A robot wheel needs a cover for its hub that looks like a spoked rim and stops a loose washer from falling out when the wheel is taken off. The seat in the wheel is z = 0. It is a ledge from 25.3 to 26.8 mm radius, inside a round recess of 26.8 mm radius and 11 mm depth, with a flat hub of 9 mm radius at the same height. A key 4 mm wide stands 2 mm above the ledge, inward to 24 mm radius. The washer, 12 mm across, lies 0.2 mm below the seat on the axis. The wheel's M4 cap screw, with a 7 mm head, must go in and out with the cover in place. The cover carries no drive load. Make 80 a year for indoor use.

Nothing loads this cover, so grey printed resin will do, glued to the ledge. I print it on its flat back, which keeps support marks off the spokes.

It is 53 mm across, which leaves 0.3 mm all round in the recess, and 11.3 mm high. An 8 mm bore lets the 7 mm screw head through but holds back the 12 mm washer, so the wheel comes off with the cover still glued in. The head has 0.5 mm all round in the bore, and a cover glued against one side of the recess sits 0.3 mm off, which still leaves 0.2 mm. A 7.5 mm bore would give the head only 0.25 mm all round, so it could catch by 0.05 mm. A keyway 4.4 mm wide and 2.4 mm deep fits over the key and sets the angle.

Five spokes fork 14 mm from the axis into arms 1.8 mm wide. A floor 5 mm below the top joins each pair of arms, so they are not left as thin free-standing walls. The face dishes toward the hub.

The model, in CadQuery:

```python
"""Wheel centre. A cap of five forked spokes, dished toward the hub, with a floor in each fork and a bead round each window; z = 0 is its seat. The wheel's screw passes through it."""

from math import cos, radians, sin
import cadquery as cq

SIDES = (-1, 1)
CENTRE_R = 26.5
CENTRE_RIM_R = 23
CENTRE_SEAT = 8
CENTRE_TOP = 19.3
SPOKES, SPOKE_W, SPOKE_FORK, SPOKE_SPREAD, CENTRE_HUB_D, CENTRE_BORE = 5, 1.8, 14, 19, 10.6, 8
BEAD_H, FORK_DEPTH = 0.6, 5
KEY_W = 4


def polar(r, angle):
    return (r * cos(radians(angle)), r * sin(radians(angle)))


def around(body):
    """The body repeated for every spoke."""
    bodies = body
    for i in range(1, SPOKES):
        bodies = bodies.union(body.rotate((0, 0, 0), (0, 0, 1), i * 360 / SPOKES))
    return bodies


def turned(points):
    """A profile of (radius, z) points revolved about the z axis."""
    return cq.Workplane("XZ").polyline(points).close().revolve(360, (0, 0, 0), (0, 1, 0))


def forked_spoke(width, height):
    """One forked spoke along +x."""
    spoke = cq.Workplane("XY").center(SPOKE_FORK / 2 + 0.5, 0).rect(SPOKE_FORK + 1, width + 3.2).extrude(height)
    for s in SIDES:
        root, end = cq.Vector(SPOKE_FORK - 0.5, s * 1.7, 0), cq.Vector(*polar(CENTRE_R - 1, s * SPOKE_SPREAD), 0)
        plane = cq.Plane(origin=(root + end) * 0.5, xDir=end - root, normal=(0, 0, 1))
        spoke = spoke.union(cq.Workplane(plane).rect((end - root).Length, width).extrude(height))
    return spoke


height, hub_top = CENTRE_TOP - CENTRE_SEAT, CENTRE_TOP - CENTRE_SEAT - 1.5
rim, bead_r = height - BEAD_H, CENTRE_RIM_R + SPOKE_W
spoke = forked_spoke(SPOKE_W, height)
fork = (
    cq.Workplane("XY")
    .polyline([(SPOKE_FORK - 0.5, 0), *[polar(CENTRE_R - 1, a) for a in (-SPOKE_SPREAD, 0, SPOKE_SPREAD)]])
    .close()
    .extrude(height - FORK_DEPTH)
)
opening = (
    cq.Workplane("XY")
    .polyline([(SPOKE_FORK - 0.5, 0), *[polar(CENTRE_R + 1, s * (SPOKE_SPREAD + 1)) for s in SIDES]])
    .close()
    .extrude(height)
)
slots = (
    cq.Workplane("XY", origin=(0, 0, hub_top - 2.2))
    .polarArray((CENTRE_HUB_D / 2 + SPOKE_FORK) / 2, 0, 360, SPOKES)
    .slot2D(7, 1.4)
    .extrude(height)
)
dish = turned([(0, hub_top - 1.5), (CENTRE_HUB_D / 2, hub_top - 1.5), (SPOKE_FORK, height), (0, height)])
rim_ring = turned([
    (CENTRE_RIM_R - 1, 0), (CENTRE_R - 0.5, 0), (CENTRE_R, 0.5), (CENTRE_R, rim - 0.5), (CENTRE_R - 0.5, rim),
    (CENTRE_RIM_R + 0.5, rim), (CENTRE_RIM_R - 0.3, height - 1.5),
    (CENTRE_RIM_R - 0.3, height - 3.5), (CENTRE_RIM_R - 1, height - 4.5),
])
hub = turned([
    (0, 0), (CENTRE_HUB_D / 2 + 1, 0), (CENTRE_HUB_D / 2, hub_top - 0.4),
    (CENTRE_HUB_D / 2 - 0.4, hub_top), (0, hub_top),
])
keyway = (
    cq.Workplane("XY")
    .box(CENTRE_R + 1 - (CENTRE_RIM_R + 0.7), KEY_W + 0.4, 2.4, centered=(False, True, False))
    .translate((CENTRE_RIM_R + 0.7, 0, 0))
)

centre = (
    cq.Workplane("XY")
    .circle(bead_r)
    .circle(CENTRE_RIM_R)
    .extrude(height)
    .cut(around(opening))
    .union(around(spoke))
    .intersect(cq.Workplane("XY").circle(bead_r).extrude(height))
    .union(around(fork))
    .cut(dish)
    .cut(slots)
    .union(rim_ring)
    .union(hub)
    .cut(cq.Workplane("XY").circle(CENTRE_BORE / 2).extrude(height))
    .cut(keyway)
)

result = centre
```
